This is the nose bumper of an underwater vehicle, and it ties the front of the vehicle's cage together. Coordinates are x across, y up, z forward, from the hull's axis; all repeats in four quarters.

- Rod Ø6, M3 thread in its end: (26.5, 60), ends at z 172.5.
- Rail Ø10: (125.5, 44), ends at z 186; M3 cross screw along x at z 183.
- Thruster, Ø61 mouth centred at (78.8, 54.4, 193.8), blowing along (-0.33, 0.67, 0.67). Its two lugs seat at z 166, at (114, 66) and (44.5, 52). A 2 mm tooth stands at (99, 14, 204). Design for 38 N of thrust, both ways.
- Lamps Ø26 at (±71, 0), front at z 211; screws 18 mm either side, seats at z 200.
- Window ring Ø69 on the axis, on a Ø74 shoulder at z 207.

Room: 300 wide, 210 high. Sea, sun, hard knocks. 2,000 yearly.

So many seats in one piece, 2,000 times a year, call for a moulding. PC-ABS is tough in knocks, but a plain grade turns brittle in the sun, so order one that is stabilised against UV. The skin is 2.5 mm thick, and the plain ribs are 1.3 mm at the root, about half of that, so they don't sink the face.

The mould opens along the hull's axis, and nearly all seats point that way. The four rail-screw holes lie across it and need side cores.

- Rails stand 7 mm deep in Ø10.3 sockets.
- Rod screws clamp a 2.3 mm floor, with their heads sunk.
- Thruster lugs seat on Ø6.2 bosses with 2.5 mm pilot holes for thread-forming screws.
- Two screws alone would let thrust rock the duct about the line between them. A notched rib about 2.5 mm thick catches the tooth and stops that both ways. It is as thick as the skin, so it can leave a sink mark on the face.
- Each thruster gets an opening for its water.
- Lamps shine through Ø23 holes that flare outward. The window ring passes a Ø69.5 hole, whose rim rests on the shoulder.

The part in CadQuery (millimetres):

```python
"""Front bracket."""

import math
import cadquery as cq


def sin(degrees):
    return math.sin(math.radians(degrees))


def cos(degrees):
    return math.cos(math.radians(degrees))


def tan(degrees):
    return math.tan(math.radians(degrees))


def polar(r, degrees):
    return r * cos(degrees), r * sin(degrees)


DRAFT = 1.0
M3_CLEAR = 3.4
PILOT_D = 2.4  # for 2.9 thread-forming screws
ROD_D, ROD_X, ROD_Y = 6, 26.5, 60
ROD_FORE = -172.5
RAIL_D = 10
RAIL_X, RAIL_Y, RAIL_JOG = 101, 44, 24.5
RAIL_END = 186
RAIL_SCREW_Z, RAIL_SCREW_X = 183, 132.6
SOCKET_Z = 179
MOUTH = (78.8, 54.4, 193.8)
TOE, PITCH = 19.5, 45
DUCT_LENGTH = 43
DUCT_MOUTH_R, DUCT_TAIL_R = 30.5, 31.3
EARS = [(114, 66), (44.5, 52)]
EAR_SEAT = 166
EAR_BOSS_D = 6.8
FIN_ANGLE = -math.degrees(math.atan2(sin(PITCH), sin(TOE) * cos(PITCH)))  # the fin's plane lies along the hull
FIN_R = 35
TOOTH_R, TOOTH_Z, TOOTH_BACK, NOTCH_RIB = 38.5, -27, 35, 2.4
WALL, BOSS_ROOT = 2.5, 1.9
SKIN_DROP = 45
SKIN = [(0, 220.6, 59, 8), (14, 220.6, 57.6, 7.5), (26, 220.6, 53.8, 6.2), (36, 220.4, 51.5, 4), (46, 219.4, 55.8, 2.8), (58, 218.2, 64.5, 2.8),
        (72, 216, 72.5, 3), (91, 210.5, 78.5, 3.2), (110, 204.6, 81, 3), (125, 199.8, 82, 2.9), (160, 188.5, 84, 2.8)]
RIM_REACH = 85
RIM = [(0, 172.6, 172.4), (14, 172.3, 171.6), (28, 172, 169.5), (44, 174, 160), (58, 183, 153), (74, 193, 150.5), (91, 197, 150.5), (110, 198, 150.5), (125, 196.5, 150), (160, 190, 149)]
LOBE = [(111.5, 0), (114, 9), (122, 19), (130.5, 31), (133.4, 44), (131.5, 55), (124.5, 67), (109, 78.5), (91, 82), (73.6, 78), (56.4, 66.8), (48.8, 59.8), (44.5, 57.3)]
BROW = [(39, 59), (26.5, 65), (13, 68.3), (0, 69.3), (-4, 69.2)]
BROW_FACE, BROW_CURVE = 179.5, 150
DUCT_OPENING = [(115, 47), (114, 56), (109, 66), (101, 72.7), (90, 75.8), (78, 75.2), (65.2, 69.9), (53.6, 59.4), (49, 47), (51.5, 38), (62, 30.6), (76, 25.4), (91, 23.2), (103, 26.5), (111.8, 35.5)]
TIE_HOLE = [(95.5, 0.9), (102, 3.2), (106.3, 8.6), (108.4, 8), (107.2, 0)]
RIBS = [[(104, 23.5), (111, 12.5)], [(112, 31.5), (123, 23)], [(116.5, 56), (127.5, 60.5)], [(103.6, 72.3), (107, 77.5)], [(115, 14), (118.5, 26), (121, 38.5)],
        [(91, 76.2), (91.3, 80.5)], [(115, 36.3), (128, 30.5)], [(121, 48.8), (121, 68.5)], [(123.5, 65.5), (116, 66)], [(116.5, 72.8), (104, 72.8)], [(105, 77), (84, 77)]]
RIB_DEPTH, RIB_WALL, SOCKET_WEB = 6, 1.3, (130.5, 39.2)
LAMP_X, LAMP_FACE, LAMP_SHOULDER, LAMP_D = 71, 211, 200, 26
LAMP_SCREW = 18
BEZEL_R = 34.5
ROD_BOSS_D, ROD_FLOOR = 9.6, 2.3
NOSE_FACE = -207


def turned(half_section):
    """A round piece about z with the half section (r, z)."""
    return cq.Workplane("XZ").polyline(half_section).close().revolve(360, (0, 0, 0), (0, 1, 0))


def common(a, b):
    """What two shapes share, with its faces merged."""
    return a.intersect(b).clean()


def peg(at, d, z0, z1, draft=DRAFT):
    """A round boss or core pin along z, d across at z0, that tapers toward z1."""
    return cq.Solid.makeCone(d / 2, d / 2 - abs(z1 - z0) * tan(draft), abs(z1 - z0),
                             cq.Vector(*at, z0), cq.Vector(0, 0, math.copysign(1, z1 - z0)))


def wedge(plane, rectangles):
    """A drafted block through rectangles (height over the plane, u0, u1, v0, v1)."""
    return cq.Solid.makeLoft([cq.Wire.makePolygon([plane.toWorldCoords((u, v, w)) for u, v in ((u0, v0), (u1, v0), (u1, v1), (u0, v1))], close=True)
                              for w, u0, u1, v0, v1 in rectangles], True)


def thruster_plane(hand):
    """The frame of an upper thruster, on the side x = hand."""
    return cq.Plane((hand * MOUTH[0], *MOUTH[1:]),
                    (cos(TOE), hand * sin(TOE) * sin(PITCH), hand * sin(TOE) * cos(PITCH)),
                    (-hand * sin(TOE), cos(TOE) * sin(PITCH), cos(TOE) * cos(PITCH)))


def row_at(rows, x):
    """The row at x, on smooth curves through the rows; the table is mirrored about x = 0."""
    rows = [(-rows[1][0], *rows[1][1:]), *rows, tuple(2 * b - a for a, b in zip(*rows[-2:]))]
    k = min(sum(r[0] <= abs(x) for r in rows) - 1, len(rows) - 3)
    before, a, b, after = rows[k - 1:k + 3]
    h = b[0] - a[0]
    t = (abs(x) - a[0]) / h
    return [(1 + 2 * t) * (1 - t) ** 2 * q + t * t * (3 - 2 * t) * r + t * (1 - t) * h * ((1 - t) * (r - p) / (b[0] - before[0]) - t * (s - q) / (after[0] - a[0]))
            for p, q, r, s in list(zip(before, a, b, after))[1:]]


def skin_z(x, y):
    crown, height, fullness = row_at(SKIN, x)
    return crown - SKIN_DROP * (abs(y) / height) ** fullness


def skin_normal(x, y):
    return cq.Vector(skin_z(x - 0.1, y) - skin_z(x + 0.1, y), skin_z(x, y - 0.1) - skin_z(x, y + 0.1), 0.2).normalized()


def rim_z(x, y):
    middle, edge = row_at(RIM, x)
    bow = lambda v: math.hypot(v, 45) - 45
    return middle + (edge - middle) * bow(y) / bow(RIM_REACH)


def face_z(x, y):
    """The front bracket's face: the skin, or the brow where that stands proud of it."""
    return max(skin_z(x, y), BROW_FACE - x * x / (2 * BROW_CURVE))


def loaf(sections, floor):
    """A smooth solid through open sections, each closed down to z = floor."""
    wires = []
    for points in sections:
        a, b = points[0], points[-1]
        foot = [b, cq.Vector(b.x, b.y, floor), cq.Vector(a.x, a.y, floor), a]
        wires.append(cq.Wire.assembleEdges([cq.Edge.makeSpline(points, parameters=list(range(len(points)))),
                                            *(cq.Edge.makeLine(p, q) for p, q in zip(foot, foot[1:]))]))
    return cq.Solid.makeLoft(wires)


def under_skin(depth=0.0):
    """All that lies behind a quarter of the brackets' skin, by depth or more."""
    sections = []
    for x in range(-12, 145, 8):
        crown, height, fullness = row_at(SKIN, x)
        fine = [height * ((crown - 144) / SKIN_DROP) ** (1 / fullness) * k / 200 for k in range(201)]
        run = [0]
        for a, b in zip(fine, fine[1:]):
            run.append(run[-1] + math.hypot(b - a, skin_z(x, b) - skin_z(x, a)))
        half = []
        for k in range(11):
            s = run[-1] * (k + 0.5) / 10.5
            i = min(sum(r <= s for r in run), 200)
            y = fine[i - 1] + fine[1] * (s - run[i - 1]) / (run[i] - run[i - 1])
            n = skin_normal(x, y)
            half.append(cq.Vector(x, y, skin_z(x, y)) - cq.Vector(0, n.y, n.z) * (depth / (1 - n.x ** 2)))
        sections.append([*(cq.Vector(p.x, -p.y, p.z) for p in half[1::-1]), *half])
    return loaf(sections, 132 - depth)


def behind_rim():
    """All that lies behind the back edge of a quarter of the brackets' rim."""
    return loaf([[cq.Vector(x, y, rim_z(x, y)) for y in range(-24, 121, 16)] for x in range(-15, 166, 10)], 100)


def brow(depth=0.0):
    """The curved flange over the nose, which takes the rods' screws."""
    plane = cq.Plane((0, 44, BROW_FACE - BROW_CURVE), (0, 0, -1), (0, 1, 0))
    return cq.Solid.makeCylinder(BROW_CURVE - depth, 31 - depth).moved(cq.Location(plane))


def fence(curve, bands, count, top, draft, share=lambda x: 1):
    """An upright wall along an anticlockwise curve; an open one is closed behind the quarter's two planes.
    bands: (inset, height over top) of each crease; share scales the inset along x. Beyond the first and the last it is drafted."""
    closed = curve.IsClosed()
    spots = [(curve.positionAt(k / count), cq.Vector(0, 0, 1).cross(curve.tangentAt(k / count))) for k in range(count + (not closed))]
    rings = []
    for inset, rise in bands:
        ring = [p + n * (inset * share(p.x)) for p, n in spots]
        rings.append([cq.Vector(q.x, q.y, top(q.x, q.y) + rise) for q in ring])
    end = lambda ring, z, lean: [cq.Vector(q.x, q.y, z) + n * (lean * abs(z - q.z)) for q, (p, n) in zip(ring, spots)]
    wires = []
    for ring in (end(rings[0], 140, -tan(abs(draft))), *rings, end(rings[-1], 228, tan(draft))):
        edge = cq.Edge.makeSpline(ring, periodic=closed, parameters=list(range(count + 1)))
        back = [] if closed else [ring[-1], cq.Vector(-6, -6, ring[-1].z), ring[0]]
        wires.append(cq.Wire.assembleEdges([edge, *(cq.Edge.makeLine(p, q) for p, q in zip(back, back[1:]))]))
    return cq.Solid.makeLoft(wires, True)


def edge_line(inner):
    """A quarter of a bracket's outline, run on a little past both planes."""
    points = [(LOBE[1][0], -LOBE[1][1]), *LOBE, *inner]
    line = cq.Edge.makeSpline([cq.Vector(*p) for p in points])
    return line.trim(line.paramAt(0.02), line.paramAt(1.0))


QUARTER = cq.Solid.makeBox(200, 200, 300)


def whole(quarter):
    """A quarter and its three mirror images as one solid."""
    half = quarter.fuse(quarter.mirror("XZ"), glue=True)
    return half.fuse(half.mirror("YZ"), glue=True)


def rib(points):
    """A drafted rib that follows the inside of the skin along the points."""
    line = cq.Edge.makeSpline([cq.Vector(*p) for p in points])
    wires = []
    for k in range(4):
        (x, y, _), way = line.positionAt(k / 3).toTuple(), line.tangentAt(k / 3)
        side, lean = cq.Vector(-way.y, way.x, 0), skin_normal(x, y).z
        root = skin_z(x, y) - 0.7 * WALL / lean
        tip = min(max(root - 0.3 * WALL / lean - RIB_DEPTH * (k + 1) / 4, rim_z(x, y) + 1), root - 2)
        corners = ((RIB_WALL / 2, root), (RIB_WALL / 2 - 0.12, tip), (0.12 - RIB_WALL / 2, tip), (-RIB_WALL / 2, root))
        wires.append(cq.Wire.makePolygon([cq.Vector(x, y, z) + side * w for w, z in corners], close=True))
    return cq.Solid.makeLoft(wires)


def fin_plane():
    """In the thruster frame: x away from the duct's axis, y along it."""
    return cq.Plane((0, 0, 0), (*polar(1, FIN_ANGLE), 0), (*polar(1, FIN_ANGLE - 90), 0))


def tooth_back(r):
    """A point on the flank of the fin's tooth that faces the tail."""
    return r, TOOTH_Z - (TOOTH_R - r) / tan(TOOTH_BACK)


def notched_rib():
    """It takes the tooth of the duct's fin.."""
    wall, (r, z) = duct_r(TOOTH_Z) + 0.6, tooth_back(FIN_R + 0.6)
    section = [(wall, TOOTH_Z + 14), (wall, TOOTH_Z), (TOOTH_R, TOOTH_Z), (r, z), (r + 1, z - 1.1), (r + 12, z - 1.1), (r + 12, TOOTH_Z + 14)]
    thruster = thruster_plane(1)
    axis = thruster.zDir
    along = cq.Plane((*MOUTH[:2], 0), (-axis.x, -axis.y, 0), (0, 0, 1))
    return (
        cq.Workplane(cq.Plane(cq.Location(thruster) * cq.Location(fin_plane())))
        .workplane(offset=-NOTCH_RIB)
        .polyline(section)
        .close()
        .extrude(2 * NOTCH_RIB)
        .intersect(cq.Workplane(obj=wedge(along, [(h, 20, 70, -w / 2, w / 2) for h, w in ((195, NOTCH_RIB - 0.1), (212, NOTCH_RIB + 0.3))])))
        .solids()
        .val()
    )


def duct_opening():
    return fence(cq.Edge.makeSpline([cq.Vector(*p) for p in DUCT_OPENING], periodic=True), [(0, -1.8), (-0.8, 0.7)], 24, skin_z, -1.5)


def tie_hole():
    points = [*TIE_HOLE, *((x, -y) for x, y in TIE_HOLE[-2::-1])]
    return (
        cq.Workplane("XY", origin=(0, 0, 196))
        .moveTo(*points[0])
        .threePointArc(points[1], points[2])
        .lineTo(*points[3])
        .threePointArc(points[4], points[5])
        .lineTo(*points[6])
        .threePointArc(points[7], points[8])
        .close()
        .extrude(20)
        .val()
    )


def lobe_bores():
    """The rail's socket and the pilot holes of the duct's screws."""
    socket = (RAIL_X + RAIL_JOG, RAIL_Y)
    return [peg(socket, RAIL_D + 0.3, SOCKET_Z - 0.1, RAIL_END, 0.6),
            common(peg(socket, RAIL_D - 0.9, RAIL_END - 0.1, 199), under_skin(BOSS_ROOT + 0.3)),
            *(peg(at, PILOT_D + 0.1, EAR_SEAT - 0.1, max(skin_z(*at) - 7, EAR_SEAT + 7.8), 0.5) for at in EARS)]


def rail_screw_hole():
    hole = turned([(0, -4), (M3_CLEAR / 2, -4), (M3_CLEAR / 2, 0), (3.1, 0), (3.4, 30), (0, 30)])
    plane = cq.Plane((RAIL_SCREW_X, RAIL_Y, RAIL_SCREW_Z), (0, 0, 1), (1, 0, 0))
    return hole.val().moved(cq.Location(plane))


def rod_screw_hole(rod_end):
    """Screw hole and counterbore, from outside."""
    return peg((ROD_X, ROD_Y), M3_CLEAR, rod_end + 3, rod_end - 0.5, 0.5).fuse(peg((ROD_X, ROD_Y), 6, rod_end + ROD_FLOOR, 218, -0.5))


def at_lamp(piece):
    """A turned piece, moved to the lamp's axis."""
    return piece.rotate((0, 0, 0), (0, 0, 1), -90).translate((LAMP_X, 0, 0)).val()


def lamp_opening():
    return at_lamp(turned([(0, LAMP_FACE - 0.5), (11.5, LAMP_FACE - 0.5), (11.5, LAMP_FACE + 1.2), (19, LAMP_FACE + 11), (0, LAMP_FACE + 11)]))


def bezel_opening():
    bore = turned([(0, -NOSE_FACE - 1), (BEZEL_R + 0.25, -NOSE_FACE - 1), (BEZEL_R + 0.4, 219.6), (BEZEL_R + 2.4, 222), (0, 222)])
    return bore.rotate((0, 0, 0), (0, 0, 1), 225).val()


def lobe_shell(line, has_brow):
    """One lobe of a bracket: skin, rim, ribs, the rail's socket, the duct's opening, its two bosses and its notch."""
    top = face_z if has_brow else skin_z
    skin, lining, roots = (under_skin(d).fuse(brow(d)) if has_brow else under_skin(d) for d in (0.0, WALL, BOSS_ROOT))
    bosses = [peg((RAIL_X + RAIL_JOG, RAIL_Y), 14.2, 196, SOCKET_Z), *(peg(at, EAR_BOSS_D, 196, EAR_SEAT, 0.6) for at in EARS),
              peg(SOCKET_WEB, 2.6, 196, rim_z(*SOCKET_WEB) + 1, 0.6), notched_rib()]
    outside = fence(line, [(0, -2.5), (4, 1.2)], 48, top, 1.5, lambda x: 1 - 0.65 * has_brow * math.exp(-(x / 48) ** 4))
    inside = fence(line, [(WALL - 0.3, -3)], 48, top, 1.0)
    return (
        common(outside, skin)
        .intersect(QUARTER)
        .cut(behind_rim())
        .cut(common(inside, lining))
        .fuse(*(common(b, roots) for b in bosses))
        .fuse(*(rib(points) for points in RIBS))
        .cut(duct_opening(), tie_hole(), *lobe_bores())
        .cut(rail_screw_hole())
    )


def front_quarter():
    rod, lamp_screws = (ROD_X, ROD_Y), [(LAMP_X + k * LAMP_SCREW, 0) for k in (1, -1)]
    seat = turned([(0, 207), (14.8, 207), (14.9, LAMP_FACE + 1.6), (21.5, LAMP_FACE + 10), (0, LAMP_FACE + 10)])
    inside = at_lamp(seat).fuse(*(peg(at, 7.2, 222, LAMP_SHOULDER, 0.6) for at in lamp_screws),
                                peg((0, 0), 2 * BEZEL_R + 4.6, 222, -NOSE_FACE, 0.6))
    return (
        lobe_shell(edge_line(BROW), True)
        .fuse(common(inside, under_skin(BOSS_ROOT)), peg(rod, ROD_BOSS_D - 0.4, 175.8, 169.5))
        .cut(lamp_opening(), bezel_opening(), rod_screw_hole(-ROD_FORE))
        .cut(peg(rod, ROD_D + 0.25, 169, -ROD_FORE), peg((LAMP_X, 0), LAMP_D + 0.5, 206, LAMP_FACE),
             *(peg(at, PILOT_D + 0.1, LAMP_SHOULDER - 0.1, skin_z(*at) - WALL, 0.5) for at in lamp_screws))
        .intersect(QUARTER)
    )


def duct_r(z):
    """The duct's outer radius."""
    return DUCT_MOUTH_R - z * (DUCT_TAIL_R - DUCT_MOUTH_R) / DUCT_LENGTH


result = cq.Workplane(obj=whole(front_quarter()))
```
